We need the load-bearing shell of a therapy trainer's right leg, 300 a year. Datum: floor under the swing axis; y rearward, z up. The leg's front starts at x 289, y 29 on a foot at z 43. It leans forward 10.5°, is toed out 8° and ends under a plate at z 597. A 170 mm disc turns about y 0, z 660, out to x 223.

The crossbar meets the inner side: M8 at (y, z) 46/167, 79/209, 118/171, 171/178; 6 mm dowels at 60/187, 159/224; a grommet for a 30 mm hole at 124/204.

Up the leg/outward from its middle, rear: removable cover, M4 at -8, 260, 450/27; 60 mm fan cooler, M4 on a 50 mm square, 100/4; M12 knob 245/-14; cord hook, M4 at 473, 491/6; two 4 mm pedal cheeks near the foot. Front: strap outlet 48 x 14 at the foot; hook holder, M4 at 454, 476/0.

An actuator pulls 8 kN between a lug at z 356 and the head.

The frame carries 8 kN along its length, is welded to a foot and must open for service. I fold it from 3 mm S355 as a channel: a web toward the middle and two flanges, with the outer side left to the cover.

At mid height the section has about 1,090 mm², so the direct stress is only 7 MPa. The thickness also gives M4 threads four turns, so the hook holders need no nuts.

Chamfers of 18 mm join web and flanges, which makes four bends. The depth falls from 212 mm at the foot to about 188 at the top.

An arc of 89 mm radius cut into the web's top clears the turning disc. The M8 holes are 10 mm, because the screws run along x while the web stands 8° askew. The dowel holes are reamed only after welding, which would pull them out of place. Slots at the rear let the cooler's air in and out, and the pedal's cheeks stop on the ends of theirs.

CAD program (build123d, mm):

```python
"""Right leg frame, drawn in the leg's own frame: from the middle of its front face, on the foot, x (u) runs outward, y (v) rearward and z (w) up the leg.

With side = -1 it becomes the left leg's, which holds the power supply and the mains inlet.
"""

import math
from build123d import *

PIVOT_Z = 660  # swing axis above the floor
LEG_FOOT = (289, 29, 43)  # middle of the front face, on the foot
RAKE, TOE = 10.5, 8
LEG_HALF, LEG_CHAMFER = 55, 18
LEG_DEEP, LEG_TAPER = 212, 0.043  # depth at the foot, and its loss for each mm of height
LEG_TOP = 597
LEG_T = 3
COVER_SCREW_U, COVER_SCREWS = 27, (-8, 260, 450)
WEB_NOTCH, WEB_NOTCH_Y = 89, 7  # clears the turning disc
LEG_SCREW_W = 550  # on the inner front chamfer
HOLDER_W, HOLDER_SCREWS = 506, (-30, -52)
OUTLET = (48, 14)  # notch in the front flange, where the strap leaves
CORD_HOOK_AT, CORD_HOOK_SCREWS = (6, 500), (-9, -27)
INLET_AT = (-10, 240)  # u and w of the mains inlet, behind the supply's terminals and well over a foot on the pedal
TRAY_SCREWS = [(v, w) for v in (28, 154) for w in (200, 396)]
PULL_AT = (14, 245)
COOLER_AT = (-4, 100)
COOLER_SCREWS = [(x, y) for x in (-25, 25) for y in (-25, 25)]  # as for a 60 mm fan
EARTH_STUD_AT = (171, 300)
LEG_VENTS = (-7, 120), (7, 370)  # the left leg's lie below all that carries mains, so that water which runs in meets nothing live
PAWL = (72, 62, -14)
PEDAL_T, PEDAL_DEEP, PEDAL_RISE, PEDAL_SWING = 4, 18, 4, 5
TREAD_WIDE = 38
CROSSBAR_PORTS = [(46, 167), (79, 209), (118, 171), (171, 178)]
PORT_HOLE = 10  # in the webs, for M8 screws that pass at the legs' toe
CROSSBAR_DOWELS = [(60, 187), (159, 224)]
DOWEL = (6, 20)
CROSSBAR_WAY, GROMMET = (124, 204), (24, 30, 37)  # cable hole in the webs; its grommet's bore, groove and flange
CLEAR = {3: 3.4, 4: 4.5, 5: 5.5, 6: 6.6, 8: 9, 10: 11}
BELOW = (Align.CENTER, Align.CENTER, Align.MAX)


def tan(angle):
    return math.tan(math.radians(angle))


def spot(place, *point):
    """Where a point of a placed frame lies."""
    return (place * Pos(*point)).position


def way(place, *direction):
    """Where a direction of a placed frame points."""
    return spot(place, *direction) - place.position


def facing(origin, x, z):
    return Plane(origin, x_dir=x, z_dir=z).location


SIDE = Plane.YZ.location
LEG_AT = {s: Pos(s * LEG_FOOT[0], *LEG_FOOT[1:]) * Rot(RAKE, 0, 0) * Rot(0, 0, s * TOE) for s in (1, -1)}
FOOT_AT = {s: Pos(s * LEG_FOOT[0], *LEG_FOOT[1:]) * Rot(0, 0, s * TOE) for s in (1, -1)}
PAWL_AT = SIDE * Pos(*PAWL) * Rot(0, 0, PEDAL_RISE)
LEG_FLAT = LEG_HALF - LEG_CHAMFER


def front_face():
    """The leg's front face: x across, y up the leg, z toward the patient."""
    return facing((0, 0, 0), (1, 0, 0), (0, -1, 0))


def rear_face():
    """The leg's rear face, seen from behind: y up the leg, z rearward."""
    return facing((0, LEG_DEEP, 0), (-1, 0, 0), (0, 1, LEG_TAPER))


def web_face(side):
    """The inside of the leg's web: y up the leg, z into the leg; x is v on the right and -v on the left."""
    return facing((side * (LEG_T - LEG_HALF), 0, 0), (0, side, 0), (side, 0, 0))


def leg_point(u, v, z, rear=False):
    """The point of the right leg at height z, in the leg's frame; with rear, v counts forward from the rear face."""
    start, step = (Vector(u, LEG_DEEP - v, 0), Vector(0, -LEG_TAPER, 1)) if rear else (Vector(u, v, 0), Vector(0, 0, 1))
    return start + step * ((z - spot(LEG_AT[1], start).Z) / way(LEG_AT[1], step).Z)


def on_web(y, z):
    """Where the line along x through y and z meets the inside of the right leg's web, in the product."""
    web = LEG_AT[1] * web_face(1)
    normal = way(web, 0, 0, 1)
    return Vector((web.position - Vector(0, y, z)).dot(normal) / normal.X, y, z)


def sided(point, side):
    return Vector(side * point.X, point.Y, point.Z)


def drill(face, points, d, depth):
    """Holes into a face, against its normal."""
    with Locations(face), Locations(*points):
        Cylinder(d / 2, depth, align=BELOW, mode=Mode.SUBTRACT)


def folded(rails, t, r):
    """Sheet that is folded along rails, each two points on the sharp corner of one side; the metal lies on the side of (rail x next panel)."""
    rails = [(Vector(a), Vector(b)) for a, b in rails]
    normals = [(b - a).cross(c - a).normalized() for (a, b), (c, _) in zip(rails, rails[1:])]
    starts, ends, solids = [rails[0]], [], []
    for (a, b), before, after in zip(rails[1:], normals, normals[1:]):
        along, angle = (b - a).normalized(), before.get_angle(after)
        inward = before.cross(after).dot(along) > 0
        reach = (r + t if inward else -r) if angle > 0.01 else 0
        back, on = (n.cross(along) * abs(reach) * tan(angle / 2) for n in (before, after))
        ends.append((a - back, b - back))
        starts.append((a + on, b + on))
        if reach:
            edge = Face(Wire.make_polygon([a - back, b - back, b - back + before * t, a - back + before * t]))
            solids.append(Solid.revolve(edge, angle, Axis(a - back + before * reach, along if inward else -along)))
    for (a, b), (c, d), n in zip(starts, ends + rails[-1:], normals):
        solids.append(Solid.extrude(Face(Wire.make_polygon([a, b, d, c])), n * t))
    add(solids[0].fuse(*solids[1:], tol=1e-4))


def leg_rails(corners, gaps, top, side):
    """The leg's folds, each from its gap over the foot up to top."""
    return [[sided(leg_point(u, v, z, rear), side) for z in (LEG_FOOT[2] + gap, top)[::-side]] for (u, v, rear), gap in zip(corners, gaps)]


def in_web(y, z, side):
    """The same point on the web's own face."""
    point = spot((LEG_AT[side] * web_face(side)).inverse(), sided(on_web(y, z), side))
    return (point.X, point.Y)


def pedal_slot(side, cheek):
    """Where a cheek of the release pedal passes the rear flange; pressed, it stops on the slot's lower end."""

    def meets(turn, y, z):
        pedal = (LEG_AT[side] * rear_face()).inverse() * FOOT_AT[side] * PAWL_AT * Rot(0, 0, -turn)
        start, ahead = spot(pedal, 0, y, cheek + z), way(pedal, 1, 0, 0)
        return tuple(start - ahead * start.Z / ahead.Z)[:2]

    low, high = (PEDAL_SWING, -PEDAL_DEEP / 2), (0, PEDAL_DEEP / 2 + 1.5)
    return meets(*low, PEDAL_T + 1), meets(*low, -1), meets(*high, -1), meets(*high, PEDAL_T + 1)


def mitre_point(y, z):
    """Where the line along x through y and z leaves the crossbar's right end."""
    return on_web(y, z) - Vector(LEG_T / way(LEG_AT[1], 1, 0, 0).X, 0, 0)


DOWELS = {s: [facing(sided(mitre_point(*point), s), (0, 1, 0), (s, 0, 0)) for point in CROSSBAR_DOWELS] for s in (1, -1)}


def chamfer_face(side):
    """The leg's inner front chamfer, at its screw."""
    return facing((side * (LEG_CHAMFER / 2 - LEG_HALF), LEG_CHAMFER / 2, LEG_SCREW_W), (0, 0, 1), (-side, -1, 0))


side = 1

corners = [(LEG_FLAT, 0, False), (-LEG_FLAT, 0, False), (-LEG_HALF, LEG_CHAMFER, False), (-LEG_HALF, LEG_CHAMFER, True), (-LEG_FLAT, 0, True), (LEG_FLAT, 0, True)]
web, front, rear = web_face(side), front_face(), rear_face()
with BuildPart() as frame:
    folded(leg_rails(corners, (0.05, 0, 0.3, 0.6, 0.9, 0.7), LEG_TOP - 0.6, side), LEG_T, 3)
    drill(web, [in_web(WEB_NOTCH_Y, PIVOT_Z, side)], 2 * WEB_NOTCH, LEG_T)
    drill(web, [in_web(*port, side) for port in CROSSBAR_PORTS], PORT_HOLE, LEG_T)
    for dowel in DOWELS[side]:
        drill(LEG_AT[side].inverse() * dowel * Pos(0, 0, 2 * LEG_T), [(0, 0)], DOWEL[0], 3 * LEG_T)
    drill(chamfer_face(side), [(0, 0)], 4, LEG_T)  # it hangs by this hole to be coated; a screw shuts it
    drill(web, [in_web(*CROSSBAR_WAY, side)], GROMMET[1], LEG_T)
    drill(front, [(0, HOLDER_W + w) for w in HOLDER_SCREWS], 4, LEG_T)
    with Locations(front):
        Box(OUTLET[0], 2 * OUTLET[1], LEG_T, align=BELOW, mode=Mode.SUBTRACT)
    drill(rear, [(-side * COVER_SCREW_U, w) for w in COVER_SCREWS], CLEAR[4], LEG_T)
    if side > 0:
        drill(rear, [(-CORD_HOOK_AT[0], CORD_HOOK_AT[1] + w) for w in CORD_HOOK_SCREWS], 4, LEG_T)
        drill(rear * Pos(*COOLER_AT), COOLER_SCREWS, CLEAR[4], LEG_T)
        drill(rear, [PULL_AT], 12.2, LEG_T)
    else:
        drill(web, [(-v, w) for v, w in TRAY_SCREWS], 7.1, LEG_T)  # clinch standoffs
        drill(web, [(-EARTH_STUD_AT[0], EARTH_STUD_AT[1])], 4, LEG_T)
        drill(rear * Pos(*INLET_AT), [(-20, 0), (20, 0)], 3, LEG_T)
    with BuildSketch(Plane(rear)):
        with Locations(LEG_VENTS[side > 0]), GridLocations(0, 12, 1, 8):
            SlotOverall(36, 4)  # air for the supply and the brake's fan
        for cheek in (0, TREAD_WIDE - PEDAL_T):
            Polygon(*pedal_slot(side, cheek), align=None)
        if side > 0:
            with Locations(COOLER_AT), GridLocations(0, 10, 1, 4):
                SlotOverall(50, 7)  # the brake's warm air leaves here
        else:
            with Locations(INLET_AT):
                RectangleRounded(27.5, 47.5, 1.5)  # IEC 60320 C14 inlet
    extrude(amount=-LEG_T, mode=Mode.SUBTRACT)

result = frame.part
```
